The tow tractor's batteries ride in a drawer on two telescopic slides. Each slide's fixed member needs a support that stands up from a 10 mm steel plate; please design it.

Datum: the plate's top, at the slide's front end. The slide is 350 mm long and 53 mm high, with its centre line 67 mm up. On that line it has M5 threads at 30, 115, 205 and 295 mm. Shims may go between slide and support to set the drawer's width.

The loaded drawer weighs about 73 kg and comes 344 mm out. Its side is 21 mm from the support's face, and each support takes half the weight. Outdoors and indoors, with rough floors. Two a tractor, 240 a year.

Half the drawer is 36.5 kg, or 358 N, and it hangs beside the support. To the middle of a 5 mm plate the lever is 23.5 mm, so the plate bends with 8.4 N m. Even if only the front 100 mm worked, with the drawer out, that is 8,400 / 417 = 20 MPa. The open drawer's tipping adds to it, but S235 yields only at 235. A plain upright plate of S235 is enough, with no fold or gusset.

It is 320 mm long, from 15 to 335 mm, and so leaves 12 mm of metal ahead of the first hole. Its height of 102 mm covers the slide, whose upper edge is at 93.5 mm. The long straight foot is welded to the plate, which also takes the tipping load of the open drawer.

Four 5.5 mm holes sit 67 mm up, in line with the slide's threads. Everything is cut by laser in one go, and both sides use the same piece.

CAD program (OpenSCAD, mm):

```openscad
// Drawer rail, drawn lying flat: x runs back from the slide's front end, and y runs up from the plate's top.

$fn = 96;

CLEAR_5 = 5.5;
PLATE = 5;
DRIVE_PLATE_Z = 408;
DRIVE_PLATE_T = 10;
TOWER_Z0 = DRIVE_PLATE_Z + DRIVE_PLATE_T;
SLIDE = [19, 350, 53];
SLIDE_Z = 485;
SLIDE_SCREWS = [30, 115, 205, 295];
DRAWER_RAIL_H = 102;

END_GAP = 15;
CORNER_R = 8;
eps = 0.01;

// A plate with its two upper corners rounded.
module outline() {
    hull() {
        translate([END_GAP, 0])
            square([SLIDE[1] - 2 * END_GAP, DRAWER_RAIL_H - CORNER_R]);
        for (x = [END_GAP + CORNER_R, SLIDE[1] - END_GAP - CORNER_R])
            translate([x, DRAWER_RAIL_H - CORNER_R])
                circle(r = CORNER_R);
    }
}

module holes(d, places, depth) {
    for (p = places)
        translate([p[0], p[1], -eps])
            cylinder(d = d, h = depth + 2 * eps);
}

module drawer_rail() {
    difference() {
        linear_extrude(height = PLATE)
            outline();
        holes(CLEAR_5, [for (y = SLIDE_SCREWS) [y, SLIDE_Z - TOWER_Z0]], PLATE);
    }
}

drawer_rail();
```
